- Outer cover of a patrol robot's base, 60 a year; at most 600 mm across its corners.
- Datum: floor under the robot's centre, y forward, z up, mm.
- Rests on a plate, top at z 181.3, 452 across; M4 at (±120, ±191), (±191, ±120).
- Hangs over a skirt 460 across at z 112.
- Above the plate, spacers 15 across at (±96, ±175), (±175, ±96) and a scanner 56 across at (0, 183) come up through it.
- Rear: panel fittings of 19, 16 and 16 at x −44, 0, 44, z 168; charging pads 84 × 12 at z 94 and 135, their faces at y −240.5; receivers at x ±11, z 115.
- Front: depth camera lenses within x ±37, z 135.
- Each side: badge at y 0, z 117, screws 44 apart, central lead.
- Left, z 136: 30 mm switch at y 125, 16 mm button at y −110, four 12 mm fuse holders round the front corner.
- Radio antennas stick inside two corners.

It is a large, shallow dish that radio must pass through, so it is plastic. At 60 a year I form it from ABS sheet over a simple mould and trim the openings afterwards.

Forming sets the shape. The walls have 3° of draft up to a shoulder at z 156, then lean in by about 19°. The shoulder is rounded to 20 mm and the top edge to 7 mm, so that the sheet isn't drawn thin there. The dish has about 0.40 m² of surface over a footprint of 0.22 m², 1.8 times as much, so 3 mm sheet would end at only 1.6 mm on average. I therefore start from 6 mm sheet, blown into a bubble before the mould goes in, so that it thins evenly to about the 3 mm drawn. Across the corners it measures 551 mm.

A flange stays round the top opening. It lies on the plate and takes eight M4 screws. The opening clears the spacers and bulges forward round the scanner.

The charging slots are 78 × 6.5 mm, smaller than the pads, so the pads cover them from behind. They don't seal them: the lower pad stands up to 4.7 mm inside the sheet and the upper one up to 2.6 mm, so splashes can get in. The camera looks through an 84 × 20 mm window. The lower edge waves between z 60 and 76, well below the skirt's top.

The model, in CadQuery:

```python
"""Shell."""

import math
import cadquery as cq

HALF = 240  # deck rim, centre to side; every other outline is an offset of this one
CORNER_AT, CORNER_R = 93, 135
SHELL_OUT, SHELL_IN, SHELL_WINDOW = 5, -5, -40  # offsets at the shoulder, at the top and at the opening
SHELL_SHOULDER_Z, SHELL_HEM_Z, SHELL_ARCH_Z = 156, 60, 76
SHELL_T = 3
SHELL_DRAFT = 3
FLOOR_Z = 100
FLOOR_T = 9.53
POST_L = 67
MIDDLE_T = 4.76
FLOOR_TOP = FLOOR_Z + FLOOR_T
MIDDLE_Z = FLOOR_TOP + POST_L
MIDDLE_TOP = MIDDLE_Z + MIDDLE_T
BUTTON_Z, BUTTON_X = 168, 44
SLOT_W, SLOT_H, SLOT_ZS = 78, 6.5, (94, 135)
EYE_W, EYE_H, EYE_X, EYE_Z = 12, 6.5, 11, 115
BADGE_Z = 117
BADGE_SCREWS = 44
DEPTH_W, DEPTH_H, DEPTH_Z = 84, 20, 135  # window of the depth camera
ISOLATOR_D, ISOLATOR_Y, ISOLATOR_Z = 30, 125, 136  # battery isolator in the left side
RELEASE_Y = -110  # the button that opens the arm's brakes, level with the isolator
FUSE_D = 12
FUSE_FROM = 149
FUSE_PITCH = 11
FUSES = ("Wheel", "Arm", "Logic", "Charge")  # the four fuse holders
SCANNER_D = 56
SCANNER_Y = 183


def sin(angle):
    return math.sin(math.radians(angle))


def cos(angle):
    return math.cos(math.radians(angle))


def corners(dx, dy):
    return [(sx * dx / 2, sy * dy / 2) for sx in (-1, 1) for sy in (-1, 1)]


SIDE_AT = ((HALF - CORNER_R) ** 2 - 2 * CORNER_AT ** 2) / (2 * (CORNER_AT - HALF + CORNER_R))  # the bowed sides' centres lie this far beyond the middle
SHELL_SCREWS = corners(240, 382) + corners(382, 240)


def plan(offset, z=0):
    """The base's outline, moved outward by offset: four bowed sides and four round corners."""
    r, angle = CORNER_R + offset, math.degrees(math.atan2(CORNER_AT, CORNER_AT + SIDE_AT))
    u, v, w = CORNER_AT + r * cos(angle), CORNER_AT + r * sin(angle), CORNER_AT + r * cos(45)
    side = HALF + offset
    return (
        cq.Workplane("XY", origin=(0, 0, z))
        .moveTo(u, -v)
        .threePointArc((side, 0), (u, v))
        .threePointArc((w, w), (v, u))
        .threePointArc((0, side), (-v, u))
        .threePointArc((-w, w), (-u, v))
        .threePointArc((-side, 0), (-u, -v))
        .threePointArc((-w, -w), (-v, -u))
        .threePointArc((0, -side), (v, -u))
        .threePointArc((w, -w), (u, -v))
        .close()
    )


SHELL_TOP = MIDDLE_TOP + SHELL_T
SHOULDER_SLOPE = math.degrees(math.atan2(SHELL_OUT - SHELL_IN, SHELL_TOP - SHELL_SHOULDER_Z))


def slope_at(z):
    return SHELL_DRAFT if z < SHELL_SHOULDER_Z else SHOULDER_SLOPE


def wall_at(z):
    """Offset of the shell's outside at a height."""
    slope = slope_at(z)
    return SHELL_OUT + (SHELL_SHOULDER_Z - z) * sin(slope) / cos(slope)


def drawn(rows, radii):
    """A formed dish through (offset, z) rows from its rim up, with a radius at each row after the first."""
    dish = cq.Workplane(obj=cq.Solid.makeLoft([plan(*row).val() for row in rows], True))
    for (_, z), r in zip(rows[1:], radii):
        dish = dish.edges().filter(lambda e: abs(e.Center().z - z) < 0.01).fillet(r)
    return dish


def shell_body(inset, low):
    knee = SHELL_SHOULDER_Z - inset * sin((SHELL_DRAFT + SHOULDER_SLOPE) / 2) / cos((SHOULDER_SLOPE - SHELL_DRAFT) / 2)
    rows = [
        (wall_at(low) - inset / cos(SHELL_DRAFT), low),
        (wall_at(knee) - inset / cos(SHELL_DRAFT), knee),
        (wall_at(SHELL_TOP - inset) - inset / cos(SHOULDER_SLOPE), SHELL_TOP - inset),
    ]
    return drawn(rows, (20 - inset, 7 - inset))


HEMS = {180: (0, 100), 90: (91, 103), 270: (91, 103), 0: (68, 80)}  # turn from the rear face: from where to where the edge is lowest
HEM_END = 190
HEM_FROM = 186  # each side is trimmed from here outward
SLOTS = [(0, z, SLOT_W, SLOT_H) for z in SLOT_ZS] + [(x, EYE_Z, EYE_W, EYE_H) for x in (-EYE_X, EYE_X)]


def ogee(path, x0, z0, x1, z1):
    """Two equal arcs, level at both ends."""
    r = ((x1 - x0) ** 2 + (z1 - z0) ** 2) / (4 * (z1 - z0))
    half = math.atan2(z1 - z0, x1 - x0)
    dx, dz = r * math.sin(half), r * (1 - math.cos(half))
    return (
        path.threePointArc((x0 + dx, z0 + dz), ((x0 + x1) / 2, (z0 + z1) / 2))
        .threePointArc((x1 - dx, z1 - dz), (x1, z1))
    )


def hem(near, far):
    """What is trimmed off the shell's lower edge, seen from one side: an arch in the middle and one toward each corner."""
    path = cq.Workplane("XZ", origin=(0, -HEM_FROM, 0))
    if near:
        path = ogee(path.moveTo(0, SHELL_ARCH_Z), 0, SHELL_ARCH_Z, near, SHELL_HEM_Z)
    else:
        path = path.moveTo(0, SHELL_HEM_Z)
    path = ogee(path.lineTo(far, SHELL_HEM_Z), far, SHELL_HEM_Z, HEM_END, SHELL_ARCH_Z)
    return (
        path.lineTo(HALF + 20, SHELL_ARCH_Z)
        .lineTo(HALF + 20, 0)
        .lineTo(0, 0)
        .close()
        .extrude(80)
        .mirror("YZ", union=True)
    )


def on_shell(turn, x, z):
    """A spot on the shell's outside; turn 0 is the rear face, 90 the right side."""
    r, slope = HALF + SIDE_AT + wall_at(z), slope_at(z)
    a = turn + math.degrees(math.asin(x / r))
    return cq.Plane(
        cq.Vector(r * sin(a) - SIDE_AT * sin(turn), SIDE_AT * cos(turn) - r * cos(a), z),
        cq.Vector(cos(a), sin(a), 0),
        cq.Vector(sin(a) * cos(slope), -cos(a) * cos(slope), sin(slope)),
    )


def on_corner(angle, z):
    """A spot on the outside of the shell's front left corner, below the shoulder."""
    r = CORNER_R + wall_at(z)
    return cq.Plane(
        cq.Vector(r * cos(angle) - CORNER_AT, r * sin(angle) + CORNER_AT, z),
        cq.Vector(-sin(angle), cos(angle), 0),
        cq.Vector(cos(angle) * cos(SHELL_DRAFT), sin(angle) * cos(SHELL_DRAFT), sin(SHELL_DRAFT)),
    )


def rounded_slot(x, y, z, w, h, r):
    """Cutter for a rounded window, 30 deep toward the rear from y."""
    return cq.Workplane("XZ", origin=(x, y, z)).rect(w, h).extrude(30).edges("|Y").fillet(r)


shell = shell_body(0, SHELL_HEM_Z - 2).cut(shell_body(SHELL_T, SHELL_HEM_Z - 4))

# opening in the top, with room for the scanner
shell = shell.cut(plan(SHELL_WINDOW, MIDDLE_Z).extrude(20))
shell = shell.cut(cq.Workplane("XY", origin=(0, SCANNER_Y, MIDDLE_Z)).circle(SCANNER_D / 2 + 3).extrude(20))

for turn, low in HEMS.items():
    shell = shell.cut(hem(*low).rotate((0, 0, 0), (0, 0, 1), turn))

for x, z, w, h in SLOTS:
    shell = shell.cut(rounded_slot(x, -(HALF - 10), z, w, h, 2.5))
shell = shell.cut(rounded_slot(0, HALF + 20, DEPTH_Z, DEPTH_W, DEPTH_H, 8))

# round holes: where, diameter
deep = SHELL_T + 1.5
holes = [
    (on_shell(0, -BUTTON_X, BUTTON_Z), 19.5),  # power
    (on_shell(0, 0, BUTTON_Z), 16.5),  # stop
    (on_shell(0, BUTTON_X, BUTTON_Z), 16.5),  # socket
    (on_shell(270, -ISOLATOR_Y, ISOLATOR_Z), ISOLATOR_D + 0.5),
    (on_shell(270, -RELEASE_Y, ISOLATOR_Z), 16.5),
]
holes += [(on_corner(FUSE_FROM - k * FUSE_PITCH, ISOLATOR_Z), FUSE_D + 0.5) for k in range(len(FUSES))]
for spot, d in holes:
    shell = shell.cut(cq.Workplane(spot).circle(d / 2).extrude(-deep))

# lamp and badge screws on both sides
for turn in (90, 270):
    side = on_shell(turn, 0, BADGE_Z)
    shell = shell.cut(cq.Workplane(side).circle(6 / 2).extrude(-deep))
    shell = shell.cut(
        cq.Workplane(side)
        .pushPoints([(0, -BADGE_SCREWS / 2), (0, BADGE_SCREWS / 2)])
        .circle(3 / 2)
        .extrude(-deep)
    )

# screws in the top
shell = shell.cut(
    cq.Workplane("XY", origin=(0, 0, SHELL_TOP)).pushPoints(SHELL_SCREWS).circle(5 / 2).extrude(-deep)
)

result = shell
```
